Right flank of a desktop dispensing machine; it also carries one bridge column. Measure x inward from the outer face, y back from the front end, z up from the bench. It fills y 0 to 600, above a tray at z 15.

- Cross members: ends at x 12, y 75 and 455, z 107; M6 threads at y ±8, 4 mm dowel 6 lower.
- Column, outside: M6 screws at y 492 and 560, 4 mm dowels at y 526, all at z 45 and 107; 30 mm cable passage at y 538, z 72.
- Deck: 2 mm sheet from the rear, underside z 131, edge x 24.75.
- Front cap: 2 mm thick, 15.7 mm overlap, M4 at y 8, z 45 and 107.
- Rear panel: M4 at x 6, same heights.
- Below, x 18: M8 feet at y 60, 540; M4 at y 20, 200, 400, 580.
- Regulator: M4 at y 375, z 97 and 107.

Column screws pull 1.1 kN each. 300 a year.

Nearly everything here runs the full 600 mm, so I extrude it in 6063-T6 and machine only the holes and the cap's rebate.

The wall is 4 mm. Two ribs thicken it to 12 mm at the screw heights, so the M6 column screws get about 11 mm of thread: 1,100 / (π x 6 x 11 / 2) is about 11 MPa in shear. The cross members' screw heads sink 6.5 mm, which leaves 5.5 mm under them and keeps the outside flush. The cable hole falls between the ribs, where only 4 mm has to be cut.

An 8 mm sole, 28 mm wide, takes the feet and tray screws. At the top, a ledge and a lip form a slot 2.5 mm high for the 2 mm deck, so it slides in without screws along its edge. The front rebate is 2 mm deep, so the cap lies flush. A T-slot runs along the top.

The part in CadQuery (millimetres):

```python
"""Right side. x = 0 is the outer face and inward is negative: the brief's x 12 is -12 here."""

import cadquery as cq

BOTH = (-1, 1)
PITCH = {3: 0.5, 4: 0.7, 5: 0.8, 6: 1, 8: 1.25}
TAP_DRILL = {3: 2.5, 4: 3.3, 5: 4.2, 6: 5, 8: 6.8}
CLEARANCE = {3: 3.4, 4: 4.5, 5: 5.5, 6: 6.6, 8: 9}
COUNTERBORE = {3: 6.5, 4: 8, 5: 9.5, 6: 11, 8: 14}
DOWEL_D = 4
DOWEL_TIGHT = 3.98
DOWEL_SLIP = 4.02
DOWEL_IN = 6
LEAD_IN = 0.4
THICK = 2
BASE_W, BASE_L, BASE_Z, DECK_Z = 560, 600, 15, 135
SIDE_X, SIDE_TOP, SIDE_WALL, SIDE_RIB = BASE_W / 2, 28, 4, 12
T_SLOT_IN, T_SLOT_W = 16.5, 6.5
RIB_Z = (45, 107)  # screw ribs in the side profiles
LEDGE_W, LEDGE_T, LEDGE_Z, DECK_SLOT, DECK_LAP = 10, 3, 131, 2.5, 4  # the deck halves slide in from the rear
CROSS_Y = (75, 455)
CROSS_SCREW = 8
CROSS_DOWEL = -6
SOLE_X, FOOT_Y, TRAY_SCREW_Y = 262, (60, 540), (20, 200, 400, 580)
CAP_LAP = 16
COLUMN_Y = 526
COLUMN_BOLT = 34
DUCT_Y, DUCT_D, DUCT_Z = 12, 30, (72, 463)  # cable windows in the columns
BRACKET_SCREW_Z = (-12, -22)
REGULATOR_Y, REGULATOR_Z = 375, 119


def outline(corners):
    """A sketch through (x, y) corners; a third number rounds that corner."""
    sketch = cq.Sketch().polygon([c[:2] for c in corners + corners[:1]])
    for x, y, radius in [c for c in corners if len(c) == 3]:
        sketch = sketch.reset().vertices(cq.selectors.NearestToPointSelector((x, y, 0))).fillet(radius)
    return sketch.reset()


def side_section():
    slot, lip, under = -T_SLOT_IN, T_SLOT_W / 2, T_SLOT_W / 2 + 2
    low, high = RIB_Z
    return outline([
        (0, BASE_Z), (0, DECK_Z, 1), (slot + lip, DECK_Z), (slot + lip, DECK_Z - 2), (slot + under, DECK_Z - 2),
        (slot + under, DECK_Z - 6), (slot - under, DECK_Z - 6), (slot - under, DECK_Z - 2), (slot - lip, DECK_Z - 2),
        (slot - lip, DECK_Z), (-SIDE_TOP, DECK_Z, 0.5), (-SIDE_TOP, LEDGE_Z + DECK_SLOT),
        (DECK_LAP - SIDE_TOP, LEDGE_Z + DECK_SLOT), (DECK_LAP - SIDE_TOP, LEDGE_Z), (-SIDE_TOP - LEDGE_W, LEDGE_Z),
        (-SIDE_TOP - LEDGE_W, LEDGE_Z - LEDGE_T), (2 - SIDE_TOP, LEDGE_Z - LEDGE_T, 1), (2 - SIDE_TOP, DECK_Z - 10, 1),
        (-SIDE_WALL, DECK_Z - 10, 2), (-SIDE_WALL, high + 8, 2), (-SIDE_RIB, high + 8, 1), (-SIDE_RIB, high - 15, 1),
        (-SIDE_WALL, high - 15, 2), (-SIDE_WALL, low + 7, 2), (-SIDE_RIB, low + 7, 1), (-SIDE_RIB, low - 7, 1),
        (-SIDE_WALL, low - 7, 2), (-SIDE_WALL, BASE_Z + 8, 2), (-SIDE_TOP, BASE_Z + 8, 1), (-SIDE_TOP, BASE_Z)])


side = cq.Workplane("XZ").placeSketch(side_section()).extrude(-BASE_L)

# rebate for the front cap
side = side.cut(
    cq.Workplane(origin=(-THICK, 0, BASE_Z)).box(THICK, CAP_LAP, DECK_Z - BASE_Z, centered=False)
)

# outer face, points are (y, z)
side = (
    side.copyWorkplane(cq.Workplane("YZ"))
    .pushPoints([(CAP_LAP / 2, z) for z in RIB_Z])
    .hole(4, SIDE_RIB)
    .pushPoints([(y + s * CROSS_SCREW, RIB_Z[1]) for y in CROSS_Y for s in BOTH])
    .cboreHole(CLEARANCE[6], COUNTERBORE[6], 6.5, SIDE_RIB)
    .pushPoints([(COLUMN_Y + s * COLUMN_BOLT, z) for s in BOTH for z in RIB_Z])
    .hole(6, SIDE_RIB)
    .pushPoints([(COLUMN_Y, z) for z in RIB_Z])
    .cskHole(DOWEL_TIGHT, DOWEL_TIGHT + 2 * LEAD_IN, 90, DOWEL_IN)
    .pushPoints([(COLUMN_Y, z) for z in RIB_Z])
    .hole(DOWEL_D - 0.2, DOWEL_IN + 1)
    .pushPoints([(COLUMN_Y + DUCT_Y, DUCT_Z[0])])
    .hole(DUCT_D, SIDE_WALL)
    .pushPoints([(REGULATOR_Y, REGULATOR_Z + z) for z in BRACKET_SCREW_Z])
    .hole(4, SIDE_RIB)
)

# cross member dowels, from the inner face of the rib, points are (z, y)
side = (
    side.copyWorkplane(cq.Workplane("ZY", origin=(-SIDE_RIB, 0, 0)))
    .pushPoints([(RIB_Z[1] + CROSS_DOWEL, y) for y in CROSS_Y])
    .cskHole(DOWEL_SLIP, DOWEL_SLIP + 2 * LEAD_IN, 90, 5)
)

# feet and tray screws, from below, points are (y, x)
side = (
    side.copyWorkplane(cq.Workplane("YX", origin=(SOLE_X - SIDE_X, 0, BASE_Z)))
    .pushPoints([(y, 0) for y in FOOT_Y])
    .hole(8, 8)
    .pushPoints([(y, 0) for y in TRAY_SCREW_Y])
    .hole(4, 8)
)

# blind M4 threads in the rear end, points are (z, x)
side = (
    side.copyWorkplane(cq.Workplane("ZX", origin=(-SIDE_RIB / 2, BASE_L, 0)))
    .pushPoints([(z, 0) for z in RIB_Z])
    .hole(4, 10)
    .pushPoints([(z, 0) for z in RIB_Z])
    .hole(TAP_DRILL[4], 10 + 3 * PITCH[4])
)

result = side
```
